This is the 14-tooth sprocket of a nine-speed bicycle cassette, second from the outside. Heights count outward from the outer face of the 16-tooth sprocket, on which it rests: its teeth are centred at 3.45 mm, and the next sprocket's 38 mm collar bears on it at 4.35 mm. The hub has nine splines, 34.5 mm over the tips and 32.2 mm at the roots; its grooves take keys 19° wide every 40° from 257°, except that the key at 257° runs from 247.5° to 273.5° (anticlockwise, seen from outside). The chain has 12.7 mm pitch, 7.75 mm rollers and 2.18 mm inner width, pulls with 1,800 N, and must be able to climb on from outside at the teeth at 18.5° and 198.5°. Use is outdoors, wet and gritty; 30,000 a year.

The sprocket has to set its own distance from the 16, so I make plate and collar in one piece: a 1.8 mm plate on a 38 mm collar 2.55 mm high. The splines then bear over 4.35 mm. The pull gives 1,800 N × 28.5 mm = 51 N m, or about 82 MPa on nine keys.

Grit and few teeth mean wear, so it is 16MnCr5, case-hardened and nickel plated. It starts as a blank from 5 mm plate with the teeth over size. The collar is turned, the bore broached to 34.9 / 32.6 mm, and the teeth milled, because a thick blanked edge is partly torn.

At each climbing place a recess 0.4 mm deep thins two teeth on the outer face. It stays outside a radius of 20.7 mm, clear of the next collar. Ten 3.2 mm holes under the full teeth save mass and leave 2.6 mm to the roller seats.

The part in CadQuery (millimetres):

```python
"""Sprocket 14T. Z points outward from the inner face of the plate, which lies 2.55 mm above the outer face of the 16-tooth sprocket."""

from math import atan2, cos, degrees, hypot, pi, radians, sin, sqrt, tan
import cadquery as cq

CHAIN_PITCH = 12.7
PLATE, GAP = 1.8, 2.55
STEP = PLATE + GAP
ROOT_DROP, SEAT_R, SEAT_PLAY = 3.9, 4.0, 0.8  # for rollers of 7.75
FLANK_ANGLE, TIP_R = 23, 0.7
BEVEL_ANGLE, BEVEL_LONG, BEVEL_SHORT = 30, 1.4, 0.9
SPROCKETS = {
    34: (3, 1.9, 2.5, (4, 12, 21, 29)),
    30: (0, 1.6, 2.5, (3, 10, 18, 25)),
    26: (11.5, 1.4, 2.2, (3, 12, 20)),
    23: (8.5, 1.3, 2.2, (2, 10, 17)),
    20: (6, 1.2, 2.0, (4, 14)),
    18: (20, 1.2, 2.0, (2, 11)),
    16: (18, 1.2, None, (1, 9)),
    14: (18.5, 1.2, 3.2, (0, 7)),
    12: (21.5, 1.1, None, ()),
}
MATT = (34, 30, 26, 23)
HOLE_DROP_14 = 6.2
STEPPED_GATE = [(0.5, 1, [(-0.3, 5), (-0.25, -7.2), (0.45, -7.2), (0.35, 5)]),
                (0.3, 3, [(0.1, 5), (0.1, -6.7), (0.85, -7.4), (1.15, -4.7), (1.5, -3.5), (1.5, 5)])]
LINK_GATE = [(0.4, 3, [(-0.75, 5), (-0.75, -7.8), (0, -6.5), (0.7, -7.7), (1.1, -4.7), (1.5, -3.4), (1.5, 5), (0.4, 5)])]
BOSS_D = 38
COLLAR_R = 0.6
SPLINE_MAJOR = 34.9
SPLINE_MINOR = 32.6
SPLINES = 9
KEY_ANGLE = 19
INDEX_ANGLE = 257
KEY_ROOT_R = 0.4
INDEX_EXTRA = 7  # one wider key times the stack


def polar(radius, angle):
    return radius * cos(radians(angle)), radius * sin(radians(angle))


def pitch_radius(teeth):
    return CHAIN_PITCH / 2 / sin(pi / teeth)


def tip_radius(teeth):
    return pitch_radius(teeth) + SPROCKETS[teeth][1]


def tooth_angle(teeth, tooth):
    return SPROCKETS[teeth][0] + tooth * 360 / teeth


def full_teeth(teeth):
    """The teeth that no shift gate thins."""
    gates = SPROCKETS[teeth][3]
    return [k for k in range(teeth) if k not in gates and k - 1 not in gates]


def gate_angles(teeth):
    return [tooth_angle(teeth, k) for k in SPROCKETS[teeth][3]]


def bevel_width(teeth):
    return BEVEL_LONG if teeth in MATT else BEVEL_SHORT


def holes_14():
    return [polar(pitch_radius(14) - HOLE_DROP_14, tooth_angle(14, k)) for k in full_teeth(14)]


def vertices_outward(face):
    return sorted(face.Vertices(), key=lambda v: v.Center().Length)


def tooth_outline(teeth):
    """Round roller seats with straight flanks up to short, flat tips."""
    slope, root = radians(FLANK_ANGLE), pitch_radius(teeth) - ROOT_DROP
    foot = SEAT_PLAY / 2 + SEAT_R * tan((pi / 2 - slope) / 2)
    ahead = root * cos(slope) + foot * sin(slope)
    flank = sqrt(ahead**2 + tip_radius(teeth) ** 2 - root**2 - foot**2) - ahead
    x, y = root + flank * cos(slope), foot + flank * sin(slope)
    gap = [(x, -y), (root, -foot), (root, foot), (x, y)]
    corners = [polar(hypot(px, py), degrees(atan2(py, px)) + tooth_angle(teeth, k + 0.5))
               for k in range(teeth) for px, py in gap]
    outline = cq.Face.makeFromWires(cq.Wire.makePolygon(corners, close=True))
    outline = outline.fillet2D(SEAT_R, vertices_outward(outline)[:2 * teeth])
    return outline.fillet2D(TIP_R, vertices_outward(outline)[-2 * teeth:])


def spline_bore():
    major, minor = SPLINE_MAJOR / 2, SPLINE_MINOR / 2
    keys = [INDEX_ANGLE + k * 360 / SPLINES for k in range(SPLINES)]
    wire = cq.Workplane("XY").moveTo(*polar(minor, INDEX_ANGLE - KEY_ANGLE / 2))
    for key in keys:
        start, end = key - KEY_ANGLE / 2, key + KEY_ANGLE / 2 + (INDEX_EXTRA if key == INDEX_ANGLE else 0)
        following = start + 360 / SPLINES
        wire = (
            wire.threePointArc(polar(minor, (start + end) / 2), polar(minor, end))
            .lineTo(*polar(major, end))
            .threePointArc(polar(major, (end + following) / 2), polar(major, following))
            .lineTo(*polar(minor, following))
        )
    bore = cq.Face.makeFromWires(wire.close().val())
    return bore.fillet2D(KEY_ROOT_R, vertices_outward(bore)[-2 * SPLINES:])


def gate_recesses(teeth):
    """Depth and outline of each recess of a gate whose first tooth lies on +x."""
    recesses = []
    for depth, radius, corners in STEPPED_GATE if teeth in MATT else LINK_GATE:
        points = [polar(pitch_radius(teeth) + up, along * 360 / teeth) for along, up in reversed(corners)]
        recess = cq.Face.makeFromWires(cq.Wire.makePolygon(points, close=True))
        recesses.append((depth, recess.fillet2D(radius, recess.Vertices())))
    return recesses


def shift_gates(teeth):
    """The recesses of all gates, as solids in the outer face."""
    return [cq.Workplane(obj=recess).extrude(-depth).rotate((0, 0, 0), (0, 0, 1), angle).translate((0, 0, PLATE))
            for depth, recess in gate_recesses(teeth) for angle in gate_angles(teeth)]


def tip_bevel(teeth, face, drop):
    """The ring that takes the edge off the tooth tips, on the face at that height."""
    start, end = tip_radius(teeth) - bevel_width(teeth), tip_radius(teeth) + 1
    return (
        cq.Workplane("XZ")
        .polyline([(start, face), (end, face - drop * (end - start) * tan(radians(BEVEL_ANGLE))), (end, face)])
        .close()
        .revolve(360, (0, 0, 0), (0, 1, 0))
    )


def collared_sprocket(teeth):
    sprocket = cq.Workplane(obj=tooth_outline(teeth)).extrude(PLATE)
    for recess in [tip_bevel(teeth, 0, -1), *shift_gates(teeth)]:
        sprocket = sprocket.cut(recess)
    boss = cq.Workplane("XY").circle(BOSS_D / 2).extrude(-GAP)
    bore = cq.Workplane(obj=spline_bore()).extrude(STEP, both=True)
    return (
        sprocket.union(boss)
        .edges(cq.selectors.NearestToPointSelector((0, 0, 0)))
        .fillet(COLLAR_R)
        .cut(bore)
    )


blank = collared_sprocket(14)
result = (
    blank.faces(">Z")
    .workplane(origin=(0, 0, 0))
    .pushPoints(holes_14())
    .hole(SPROCKETS[14][2])
)
```
